We need a contact that feeds four ceramic heating stones in parallel from one side; a second one, facing it, takes the other pole. The stones' faces are 7 x 30 mm, centred at x = ±8, y = ±16. Earthed posts, 6 mm across, stand at (0, ±15), and earthed walls at x = ±13. Insulating sleeves cover each column out to y = ±35; past them, bare live metal must keep at least 3.2 mm from the walls. A 3 mm plastic peg at (0, -39) locates the part. The 0.75 mm² lead is welded on between y = -43 and -48, at x = 4 for one pole and x = -4 for the other. Current is 0.45 A, with 2.5 A at switch-on. It runs at 170 °C and is pressed against thin film insulation at 0.45 MPa. That makes 4,000 a year.

A fork answers the posts: two prongs, 7 x 62 mm, cover the stone columns and join at a 17 x 5 crossbar beyond the sleeves.

Between prong and crossbar the metal narrows to 4 mm necks on the inner side. Their outer edge is at x = 8.5, which is 4.5 mm from the wall; a full-width prong carried on would come within 1.5 mm. Each neck has 4 x 0.61 = 2.4 mm² and carries 1.25 A at switch-on, or 0.5 A/mm².

The 4 mm tab sits 4 mm off centre, so one flat shape turned over serves both poles with the leads apart. A 3.2 hole fits the peg.

I laser-cut it from 0.61 mm C260 brass, which welds and conducts well enough. It is tumbled, since a burr would cut the film, then nickel plated to keep the contact faces clean when hot.

CAD program (build123d, mm):

```python
"""Electrode. The second one is turned over, which puts its tab on the other side."""

from build123d import *

STONE_W = 7
STONE_L = 30
STONE_PITCH = 16
STONE_STEP = 32
ELECTRODE_T, TRACK, CROSSBAR, TAB_L, ELECTRODE_R, LEAD_X = 0.61, 4, 5, 5, 0.5, 4
MARGIN = 1.5
PEG_D = 3
PLAY = 0.2
CREEPAGE = 4
LIVE_L = STONE_STEP + STONE_L
CROSSBAR_L = STONE_PITCH - STONE_W + 2 * TRACK
SLEEVE_END = LIVE_L / 2 + CREEPAGE
CROSSBAR_Y = -SLEEVE_END - MARGIN - CROSSBAR / 2
TAB_END = CROSSBAR_Y - CROSSBAR / 2 - MARGIN - TAB_L


def fork():
    """An electrode's outline: two prongs, their necks, a crossbar and a tab."""
    with BuildSketch() as outline:
        with GridLocations(STONE_PITCH, 0, 2, 1):
            Rectangle(STONE_W, LIVE_L)
        with GridLocations(CROSSBAR_L - TRACK, 0, 2, 1):
            Rectangle(TRACK, -CROSSBAR_Y, align=(Align.CENTER, Align.MAX))
        with Locations((0, CROSSBAR_Y)):
            Rectangle(CROSSBAR_L, CROSSBAR)
        with Locations((LEAD_X, (CROSSBAR_Y + TAB_END) / 2)):
            Rectangle(TRACK, CROSSBAR_Y - TAB_END)
        fillet(outline.vertices(), ELECTRODE_R)
    return outline.sketch


with BuildPart() as electrode:
    extrude(fork(), amount=ELECTRODE_T)
    with Locations((0, CROSSBAR_Y)):
        Hole((PEG_D + PLAY) / 2)

result = electrode.part
```
